This body stands on a worktop and holds a peeled egg while two wire-strung frames swing down through it. Datum: the egg seat's axis; x runs forward, z up from the worktop.

- Eggs: 40–46 x 52–60 mm, laid across for slices or leaning for wedges; pushed with up to 50 N, partly forward.
- Hinge: x −53, z 9.4. It grips a knurled 4 mm pin. Frame lugs start 7.7 mm either side of the middle; a roof passes at z 13.9.
- Nine 0.3 mm wires along x, 5 mm apart, shut at z 14.8.
- Three more cross at x 5, 60° apart, shut at z 6.6–7.2.
- Frame windows: 68 mm about x 0; 72 mm about x 5.
- Stop pegs land at x 39, y ±16, z 4.
- Opened 100°, a frame's back rests behind the hinge, at z 8.9 by x −56, falling 8° rearward; 510 N if forced.
- Food-safe, hand-washed, brushable.
- 200,000 a year.

The wires fix most of this part: each needs a slot along its swing, and the egg needs support between them. I mould it in ABS, which is stiff and takes narrow slots without plating or machining.

The cradle is a 60 mm round tower, so it passes both windows. Nine slots, open at both ends for rinsing, leave eight fins between two cheeks. They are 2 mm wide at z 13, where all but the middle one end, below the wires. That one and two oblique slots go down to the plate. The oblique ones widen upward toward the hinge, as their wires swing in from there.

The fins rise from 24 to 36 mm toward the front, against the forward push. Two hollows seat the egg, one across and one leaning 50° toward the hinge.

The knuckle is 15 mm wide, with 2 mm of plastic each side of the bore: 510 N / 60 mm² is about 8.5 MPa. Pockets from below keep most walls at 2 to 3 mm.

The model, in CadQuery:

```python
"""Base."""

from math import cos, hypot, radians, sin, sqrt, tan
import cadquery as cq

BASE_OVAL = (50, 42.5, 68, -3, -52)
CORNER_R, FRAME_CORNER_R = 1, 3
HINGE_X, HINGE_Z = -53, 9.4
KNUCKLE_R, KNUCKLE_HALF, STOP_L = 4, 7.5, 6.5
PIN_D = 4
PIN_L = 40
FULL_OPEN = 100  # past upright, so that a frame's weight keeps it open
PLATE_H, BASE_WALL, BASE_DRAFT, PLATE_EDGE_R = 4, 2, 1, 0.8
TAIL_X, TAIL_W, TAIL_R = -64, 38, 180
PLATE_T, NECK_X = 3, -37  # behind NECK_X the plate is solid and carries the opening stop
CRADLE_R, CRADLE_TOP, CRADLE_SHOULDER, PEAK_R, CRADLE_FOOT_R, CRADLE_EDGE_R = 30, 36, 21, 26, 0.6, 1.5
CROWN, CROWN_BLEND_R = ((-31, 24), (-7, 28), (14, CRADLE_TOP)), 10  # x, z: the fins rise to the front, where the wires push the egg
EGG_R, EGG_HALF = 23, 30
CUP = (-7, 17, 50)  # for wedges and oval slices: the egg points at the oncoming wires, with its middle on the arc of their crossing
CROSS_BED = (-5, 19.5, 0)  # for round slices: the egg lies from cheek to cheek
SLOT_W, FLARE_BACK, FLARE_FRONT, FIN_EDGE_R = 2, 8, 2.5, 0.4
CHEEK_TOP, SLOT_FLOOR, WELL_R = 28.5, 13, 4.5
FOOT_D, KNUCKLE_CORE_TOP = 5, 5.5  # underside
CHEEK_CORE_X, CHEEK_CORE_L = 3.5, 15
FRAME_DRAFT = 2
WEDGER_H = 7.5
STANDOFF = 0.4
WEDGER_Z = PLATE_H + STANDOFF
SLICER_Z = WEDGER_Z + WEDGER_H + STANDOFF
WEDGER_X = 5
SPANS, PITCH, SECTOR = 9, 5, 60


def polar(radius, angle, z=0):
    return cq.Vector(radius * cos(radians(angle)), radius * sin(radians(angle)), z)


def swung(angle, z):
    """Where a frame whose underside lies at z when shut stands, opened by angle."""
    return cq.Location((HINGE_X, 0, HINGE_Z), (0, 1, 0), -angle) * cq.Location((-HINGE_X, 0, z - HINGE_Z))


SPAN_Y = [(i - (SPANS - 1) / 2) * PITCH for i in range(SPANS)]


def arc_middle(start, end, tangent):
    """The middle of the arc from start to end that sets out along tangent."""
    chord = cq.Vector(*end) - cq.Vector(*start)
    way = cq.Vector(*tangent).normalized() + chord.normalized()
    middle = cq.Vector(*start) + way * (chord.Length / way.Length**2)
    return middle.x, middle.y


def oval(sizes, inset=0):
    """An egg-shaped outline, still open at its back: a round tip and two flanks."""
    tip, half, flank_r, flank_x, back = sizes
    flank = cq.Vector(flank_x, half - flank_r)
    tip_x = (flank.Length**2 - (flank_r - tip) ** 2) / (2 * (flank_r - tip + flank_x))
    flank_r, back = flank_r - inset, back + inset
    blend = flank + (cq.Vector(tip_x, 0) - flank).normalized() * flank_r
    corner_y = flank.y + sqrt(flank_r**2 - (back - flank_x) ** 2)
    return (
        cq.Workplane("XY")
        .moveTo(back, -corner_y)
        .threePointArc((flank_x, inset - half), (blend.x, -blend.y))
        .threePointArc((tip - inset, 0), (blend.x, blend.y))
        .threePointArc((flank_x, half - inset), (back, corner_y))
    )


def base_outline():
    """The plate with its tail, whose back edge is slightly bowed."""
    back, half = BASE_OVAL[-1], TAIL_W / 2
    tail_x = TAIL_X + TAIL_R - sqrt(TAIL_R**2 - half**2)
    outline = (
        oval(BASE_OVAL)
        .lineTo(back, half)
        .lineTo(tail_x, half)
        .threePointArc((TAIL_X, 0), (tail_x, -half))
        .lineTo(back, -half)
        .close()
    )
    corners = cq.selectors.BoxSelector((TAIL_X - 1, -TAIL_W, -1), (-CRADLE_R, TAIL_W, 1))
    return cq.Sketch().face(outline.val()).vertices(corners).fillet(CORNER_R)


def frame_outline(sizes, inset=0):
    outline = oval(sizes, inset).close()
    return cq.Sketch().face(outline.val()).vertices("<X").fillet(FRAME_CORNER_R - inset / 2)


def hollow(x, floor, lean, wall=0, across=False):
    """The room for an egg that rests at floor; with wall, the same grown by a wall"""
    high = EGG_R if across else hypot(EGG_HALF * cos(radians(lean)), EGG_R * sin(radians(lean)))
    egg = (
        cq.Workplane("XZ")
        .moveTo(0, -EGG_HALF - wall)
        .ellipseArc(EGG_R + wall, EGG_HALF + wall, -90, 90)
        .close()
        .revolve(360, (0, 0, 0), (0, 1, 0))
    )
    if across:
        egg = egg.rotate((0, 0, 0), (1, 0, 0), 90)
    else:
        egg = egg.rotate((0, 0, 0), (0, 1, 0), -lean)
    return egg.translate((x, 0, floor + high))


def cradle():
    """Eight fins between two cheeks, dished for the egg."""
    slope, high = tan(radians(BASE_DRAFT)), CRADLE_TOP + 1 - PLATE_H
    shoulder = (CRADLE_R - slope * (CRADLE_SHOULDER - PLATE_H), CRADLE_SHOULDER)
    foot = CRADLE_FOOT_R / tan(radians(45 + BASE_DRAFT / 2))
    tower = (
        cq.Workplane("XZ")
        .moveTo(0, CRADLE_TOP + 1)
        .lineTo(0, PLATE_H - 1)
        .lineTo(CRADLE_R + 1, PLATE_H - 1)
        .lineTo(CRADLE_R + 1, PLATE_H)
        .lineTo(CRADLE_R + foot, PLATE_H)
        .tangentArcPoint(
            (CRADLE_R - foot * sin(radians(BASE_DRAFT)), PLATE_H + foot * cos(radians(BASE_DRAFT))),
            relative=False,
        )
        .lineTo(*shoulder)
        .tangentArcPoint((PEAK_R, CRADLE_TOP + 1), relative=False)
        .close()
        .revolve(360, (0, 0, 0), (0, 1, 0))
    )
    crown = (
        cq.Workplane("XZ")
        .polyline([*CROWN, (CRADLE_R, CRADLE_TOP), (CRADLE_R, 2 * CRADLE_TOP), (CROWN[0][0], 2 * CRADLE_TOP)])
        .close()
        .extrude(CRADLE_R + 1, both=True)
        .edges("|Y")
        .filter(lambda e: abs(e.Center().x) < PEAK_R)
        .fillet(CROWN_BLEND_R)
    )
    tower = (
        tower.cut(crown)
        .edges()
        .filter(lambda e: e.geomType() != "LINE" and e.BoundingBox().zmin > CRADLE_SHOULDER + 1)
        .fillet(CRADLE_EDGE_R)
    )

    # Slots for the slicing wires, open at both ends; the fins between them are rounded
    half = SLOT_W / 2
    slot = (
        cq.Workplane("YZ")
        .polyline([
            (-half, SLOT_FLOOR),
            (half, SLOT_FLOOR),
            (half + slope * high, SLOT_FLOOR + high),
            (-half - slope * high, SLOT_FLOOR + high),
        ])
        .close()
        .extrude(CRADLE_R + 2, both=True)
    )
    for y in SPAN_Y:
        tower = tower.cut(slot.translate((0, y, 0)))
    tower = (
        tower.faces("%PLANE")
        .filter(lambda f: abs(f.normalAt().y) > 0.99)
        .edges()
        .filter(lambda e: e.BoundingBox().zmax > SLOT_FLOOR + 0.1)
        .fillet(FIN_EDGE_R)
    )
    for egg in (hollow(*CUP), hollow(*CROSS_BED, across=True)):
        tower = tower.cut(egg)

    # The middle slot also takes a wedging wire, and goes down to the plate
    narrow = half - slope * (SLOT_FLOOR - PLATE_H)
    middle = (
        cq.Workplane("YZ")
        .polyline([(-narrow, PLATE_H), (narrow, PLATE_H), (half, SLOT_FLOOR), (-half, SLOT_FLOOR)])
        .close()
        .extrude(CRADLE_R + 2, both=True)
    )
    tower = tower.cut(middle)

    # The cheeks end flat, and the two corners that would stand as spikes in front of them are cut down
    corner = cq.Vector(WEDGER_X + SPAN_Y[-1] / tan(radians(SECTOR)), SPAN_Y[-1])
    far = corner + polar(CRADLE_R, SECTOR)
    for z, way in ((CHEEK_TOP, -1), (SLOT_FLOOR, 1)):
        block = (
            cq.Workplane("XY", origin=(0, 0, z))
            .polyline([(corner.x, corner.y), (way * far.Length, corner.y), (way * far.Length, far.y), (far.x, far.y)])
            .close()
            .extrude(high)
        )
        tower = tower.cut(block).cut(block.mirror("XZ"))

    # Cross slots flare toward the hinge, because the wires swing in on an arc
    front, back = (FLARE_FRONT, high), (-FLARE_BACK, high)
    for side in (1, -1):
        across = polar(1, side * (SECTOR - 90))
        plane = cq.Plane(origin=(WEDGER_X, 0, PLATE_H), xDir=across, normal=across.cross(cq.Vector(0, 0, 1)))
        flare = (
            cq.Workplane(plane)
            .moveTo(-half, 0)
            .lineTo(half, 0)
            .threePointArc(arc_middle((half, 0), front, (slope, 1)), front)
            .lineTo(*back)
            .threePointArc(arc_middle((-half, 0), back, (-slope, 1)), (-half, 0))
            .close()
            .extrude(CRADLE_R + 2 * WEDGER_X, both=True)
        )
        tower = tower.cut(flare)
    well = cq.Solid.makeCone(WELL_R, WELL_R + slope * high, high, cq.Vector(WEDGER_X, 0, PLATE_H))
    return tower.cut(cq.Workplane(obj=well))


def cradle_cores():
    """Pockets that hollow the cradle's six sectors and its two cheeks from below"""
    foot = PLATE_H - PLATE_T
    sectors = cq.Sketch().circle(CRADLE_R - BASE_WALL).push([(WEDGER_X, 0)])
    for angle in range(0, 180, SECTOR):
        sectors = sectors.rect(3 * CRADLE_R, SLOT_W + 2 * BASE_WALL, angle=angle, mode="s")
    sectors = sectors.reset().vertices().fillet(CORNER_R).reset()
    cores = (
        cq.Workplane("XY", origin=(0, 0, foot))
        .placeSketch(sectors)
        .extrude(SLOT_FLOOR - BASE_WALL - foot, taper=BASE_DRAFT)
    )
    cheek = (
        cq.Sketch()
        .push([(CHEEK_CORE_X, SPAN_Y[-1] + SLOT_W / 2 + BASE_WALL + CRADLE_R / 2)])
        .rect(CHEEK_CORE_L, CRADLE_R)
        .reset()
        .circle(CRADLE_R - BASE_WALL - 0.2, mode="i")
        .reset()
        .vertices()
        .fillet(CORNER_R)
        .reset()
    )
    cheek_core = (
        cq.Workplane("XY", origin=(0, 0, foot))
        .placeSketch(cheek)
        .extrude(CHEEK_TOP - PLATE_T - foot, taper=BASE_DRAFT)
    )
    return (
        cores.union(cheek_core)
        .union(cheek_core.mirror("XZ"))
        .cut(hollow(*CROSS_BED, BASE_WALL, across=True))
    )


base = (
    cq.Workplane("XY")
    .placeSketch(base_outline().reset())
    .extrude(PLATE_H, taper=2 * BASE_DRAFT)
    .faces(">Z")
    .edges()
    .fillet(PLATE_EDGE_R)
)
base = base.union(cradle())

# Middle knuckle of the hinge
knuckle = (
    cq.Workplane("XY", origin=(HINGE_X, 0, PLATE_H))
    .rect(2 * KNUCKLE_R, 2 * KNUCKLE_HALF)
    .extrude(HINGE_Z + KNUCKLE_R - PLATE_H, taper=BASE_DRAFT / 2)
    .faces(">Z")
    .edges("|Y")
    .fillet(KNUCKLE_R - 0.2)
)

# The opening stop behind it slopes as a frame's back does when it rests there
slant = swung(FULL_OPEN, SLICER_Z) * cq.Location((HINGE_X, 0, 0), (0, 1, 0), 90 + FRAME_DRAFT)
stop = (
    cq.Workplane("XY", origin=(HINGE_X - STOP_L / 2, 0, PLATE_H))
    .rect(STOP_L, 2 * KNUCKLE_HALF)
    .extrude(HINGE_Z - PLATE_H, taper=BASE_DRAFT / 2)
    .cut(cq.Workplane(cq.Plane(slant)).rect(4 * STOP_L, 4 * KNUCKLE_HALF).extrude(STOP_L))
)
pin = cq.Workplane("XZ", origin=(HINGE_X, 0, HINGE_Z)).circle(PIN_D / 2).extrude(PIN_L / 2, both=True)
base = base.union(knuckle).union(stop).cut(pin)

# Recessed underside with a middle foot; cradle and knuckle cored
recess = (
    cq.Workplane("XY")
    .placeSketch(frame_outline((*BASE_OVAL[:-1], NECK_X - BASE_WALL), BASE_WALL).reset())
    .extrude(PLATE_H - PLATE_T, taper=2 * BASE_DRAFT)
    .cut(cq.Workplane("XY", origin=(WEDGER_X, 0, 0)).circle(FOOT_D / 2).extrude(PLATE_H / 2, both=True))
)
knuckle_core = (
    cq.Workplane("XY", origin=(HINGE_X - 1, 0, 0))
    .placeSketch(
        cq.Sketch()
        .rect(KNUCKLE_R + STOP_L - 3 * BASE_WALL, 2 * (KNUCKLE_HALF - BASE_WALL))
        .vertices()
        .fillet(CORNER_R)
        .reset()
    )
    .extrude(KNUCKLE_CORE_TOP, taper=BASE_DRAFT)
)
result = base.cut(recess).cut(cradle_cores()).cut(knuckle_core)
```
